- A hand screw that sets where a swivelling polishing head comes to rest.
- Datum: the head's steel stop bar, which meets the screw's tip from below, 41 mm from the swivel axis.
- Threaded lug: M4, 20 mm long, from 1 to 21 mm above the bar.
- A strap on top of the lug: its top is 29 mm above the bar and its end 5 mm from the screw's axis.
- A small M3 screw locks the thread from the side.
- Load: 50 N on the tip, with knocks whenever the head swings home.
- Set with two fingers, in oily surroundings.
- 300 a year.

An M4 thread moves 0.7 mm a turn. At 41 mm from the axis that is 0.98° a turn, fine enough to set by fingers.

The tip is struck each time the head comes home, so I take 42CrMo4 rather than a soft steel. With its 0.6 mm chamfer it keeps a 2.8 mm face, and 50 N press with 50/6.2 = 8 MPa. It is turned from bar and nickel plated against oil and hands.

The thread is 24.5 mm long: 1 mm below the lug, 20 mm in it and 3.5 mm above. Next come a 3 mm neck and a 7 mm collar, which passes the strap's end with 1.5 mm to spare.

The 11 mm knob would foul the strap, so it starts 31.5 mm from the tip, 2.5 mm above the strap's top. That leaves 2.5 mm of downward adjustment.

On a smooth knob oily fingers would slip, so it has a straight knurl of 0.8 mm pitch along its 8 mm, rolled before plating. That makes 43 grooves, 0.35 mm deep, which run out in the knob's 0.4 mm chamfers. The 11 mm are measured over the crests.

CAD program (FreeCAD, mm):

```python
"""Stop screw."""

import FreeCAD as App
import Part
from FreeCAD import Vector


def make_stop_screw():
    # (radius, z) corners
    points = [
        (0, 0), (1.4, 0), (2, 0.6), (2, 24.5),
        (1.5, 24.5), (1.5, 26.5),
        (3.2, 26.5), (3.5, 26.8), (3.5, 31.5),
        (5.1, 31.5), (5.5, 31.9), (5.5, 39.1), (5.1, 39.5),
        (1.25, 39.5), (1.25, 37.5), (0, 36.75),  # drilled 2.5, 2 deep
        (0, 0),
    ]
    section = Part.Face(Part.makePolygon([Vector(r, 0, z) for r, z in points]))
    screw = section.revolve(Vector(0, 0, 0), Vector(0, 0, 1), 360)

    # straight knurl of 0.8 pitch, rolled to 11 over its crests
    groove = Part.makeBox(0.5, 0.5, 8, Vector(-0.25, -0.25, 31.5))
    groove.rotate(Vector(0, 0, 0), Vector(0, 0, 1), 45)
    groove.translate(Vector(5.5, 0, 0))
    grooves = [groove.rotated(Vector(0, 0, 0), Vector(0, 0, 1), i * 360 / 43) for i in range(43)]
    return screw.cut(grooves)


result = make_stop_screw()
Part.show(result)
```
